Fixed side of a 24 V breaker: carries one contact and brings its current out to a soldered wire.
- Datum: contact centre, on the case floor. x runs towards the button, y across.
- Contact: 3.2 mm diameter, welded on top at the datum; its back lies 0.6 mm above the floor. It is pressed down with up to 0.85 N.
- Case pegs, 1.4 mm: at (-7.7, -3.5) and (-4, 0).
- Wire: soldered at (-28.4, -4.4), outside the case.
- Keep clear: two rails from x -5 to 4, with inner faces at y ±3.3; another live terminal above y -2.1 between x -25 and -10, which lies on the floor as far as x -14.5 and runs 4.3 mm above it from there; a post 5.7 mm wide, centred on y 0, from x 2.4 on; case wall at y -6.
- Current: 3.125 A continuous.
- Number: 50,000 a year.

Nothing here has to flex or rise, so the terminal is a flat blank. Brass C260, 0.6 mm thick, gives the height asked for, conducts well and takes both solder and the contact's weld. It is pierced and blanked from strip, tumbled and left bare.

The contact end is a plate 4 mm wide that passes between the rails and leaves 0.4 mm of brass round the contact. The tail is a 2.8 mm strip along the case wall, 0.9 mm clear of the other terminal. It stops half a millimetre short of the rails, and the plate carries on alone from there.

The holes are 1.5 mm for the 1.4 mm pegs. One sits in the plate near the contact, the other where plate and tail join, so the part cannot turn.

The smallest section is beside the 1.4 mm solder eye: 1.4 x 0.6 = 0.84 mm², or 3.7 A/mm².

CAD program (CadQuery, mm):

```python
"""Contact terminal. The contact's centre is at x -14, y 0; the underside, on the case floor, is at z 0."""

import cadquery as cq

TERMINAL_T = 0.6
LUG_W = 2.8
LUG_Y = 4.4
LUG_END = -44
EYE_D = 1.4
EYE_X = -42.4
STAMP_R = 0.3
PEG_HOLE = 1.5
LUG_IN = LUG_Y - LUG_W / 2
LUG_OUT = LUG_Y + LUG_W / 2
PLATE_FROM = -24
PLATE_TURN = -19.5
PLATE_END = -12
PLATE_W = 4
CONTACT_PEGS = [(-21.7, -3.5), (-18, 0)]

half = PLATE_W / 2
outline = [
    (LUG_END, -LUG_OUT),
    (LUG_END, -LUG_IN),
    (PLATE_FROM, -LUG_IN),
    (PLATE_FROM, half),
    (PLATE_END, half),
    (PLATE_END, -half),
    (PLATE_TURN, -half),
    (PLATE_TURN, -LUG_OUT),
]

result = (
    cq.Workplane("XY")
    .polyline(outline)
    .close()
    .extrude(TERMINAL_T)
    .edges("|Z")
    .fillet(STAMP_R)
    .faces(">Z")
    .workplane(origin=(0, 0, 0))
    .pushPoints([(EYE_X, -LUG_Y)])
    .hole(EYE_D)
    .faces(">Z")
    .workplane(origin=(0, 0, 0))
    .pushPoints(CONTACT_PEGS)
    .hole(PEG_HOLE)
)
```
